- Footplate of a squat bench: the user stands on it, sometimes in socks, sometimes on one foot (1,200 N).
- Datum: axis of a 38.1 mm square post, at the top of a 47.6 mm wide spine that runs rearward under the plate.
- Two blind rivet nuts, M8, sit in the spine 50 and 122 mm behind the datum. Their heads are 12 mm across and stand 0.6 mm proud.
- Two support tubes, each 22.2 mm wide and 164 mm long, are welded underneath, centred 168 mm to each side and 62 mm behind the datum.
- A second post's front face is 163 mm behind the datum. A boss on it, 167 mm up, juts forward to 147 mm, and the plate must be lowered past it.
- 10,000 a year.

Feet in socks need grip and a stiff floor, so this is 3.04 mm mild steel sheet, S235, with 47 raised lentils 1.2 mm high, set at 45 degrees in alternate directions. A turret press notches the outline and strikes every lentil with one form tool. The finished footplate is powder coated.

The plate is 360 x 172 mm, which covers the support tubes. Between spine and tube it spans 133 mm. All 1,200 N in mid-span gives 40 Nm, about 150 MPa.

The front notch is 48 mm wide and leaves 4 mm behind the post. That gap matters in assembly: the rear edge lies 0.8 mm under the boss, so the plate is held 2.5 mm forward on its way down.

At each screw the sheet is dimpled up by 0.6 mm over the rivet nut's head, so the plate lies flat on the spine. The dimple's 17 mm top gives the washer a flat seat, and the lentils keep clear of it.

The model, in FreeCAD:

```python
"""Tread plate. The origin is the middle of its underside, 62 mm behind the post's axis; the front is -y."""

import FreeCAD as App
import Part
from FreeCAD import Vector

BOLT_HOLE = 9
PLATE_W = 360
PLATE_L = 172
PLATE_T = 3.04
PLATE_R = 3
NOTCH_W, NOTCH_L = 48, 47
PLATE_SCREW_YS = (-12, 60)
RIVET_NUT_HEAD = 0.6
DIMPLE_D = 17
TREAD_PITCH, TREAD_L, TREAD_W, TREAD_H = 47, 21, 3.2, 1.2
TREADS = [  # x, y, angle; the notch and the screws have plain land round them
    (i * TREAD_PITCH / 2, j * TREAD_PITCH / 2, 45 if i % 2 else -45)
    for i in range(-7, 8) for j in range(-3, 4)
    if (i + j) % 2 and (i, j) not in [(0, -3), (-1, -2), (1, -2), (0, -1), (0, 3)]
]
screws = [Vector(0, y, 0) for y in PLATE_SCREW_YS]

O = Vector(0, 0, 0)
Z = Vector(0, 0, 1)

# a straight bar with half a cone at each end
span = TREAD_L - TREAD_W
r_top = TREAD_W / 2
r_foot = r_top + TREAD_H
section = Part.makePolygon([
    Vector(-span / 2, -r_foot, 0),
    Vector(-span / 2, r_foot, 0),
    Vector(-span / 2, r_top, TREAD_H),
    Vector(-span / 2, -r_top, TREAD_H),
    Vector(-span / 2, -r_foot, 0),
])
bar = Part.Face(section).extrude(Vector(span, 0, 0))
end = Part.makeCone(r_foot, r_top, TREAD_H, O, Z, 180)
end = end.rotated(O, Z, -90).translated(Vector(span / 2, 0, 0))
rib = bar.fuse([end, end.rotated(O, Z, 180)]).removeSplitter()

treads = [rib.rotated(O, Z, angle).translated(Vector(x, y, 0)) for x, y, angle in TREADS]
dimples = [
    Part.makeCone(DIMPLE_D / 2 + RIVET_NUT_HEAD, DIMPLE_D / 2, RIVET_NUT_HEAD, p)
    for p in screws
]

notch = Part.makeBox(NOTCH_W, NOTCH_L, PLATE_T, Vector(-NOTCH_W / 2, -PLATE_L / 2, 0))
plate = Part.makeBox(PLATE_W, PLATE_L, PLATE_T, Vector(-PLATE_W / 2, -PLATE_L / 2, 0))
plate = plate.cut(notch)
corners = [e for e in plate.Edges if abs(e.tangentAt(e.FirstParameter).z) > 0.9]
plate = plate.makeFillet(PLATE_R, corners)

# pressed up from below
pressed = treads + dimples
plate = plate.fuse([s.translated(Vector(0, 0, PLATE_T)) for s in pressed])
plate = plate.cut(pressed)

holes = [Part.makeCylinder(BOLT_HOLE / 2, 2 * PLATE_T, p) for p in screws]
result = plate.cut(holes)
Part.show(result)
```
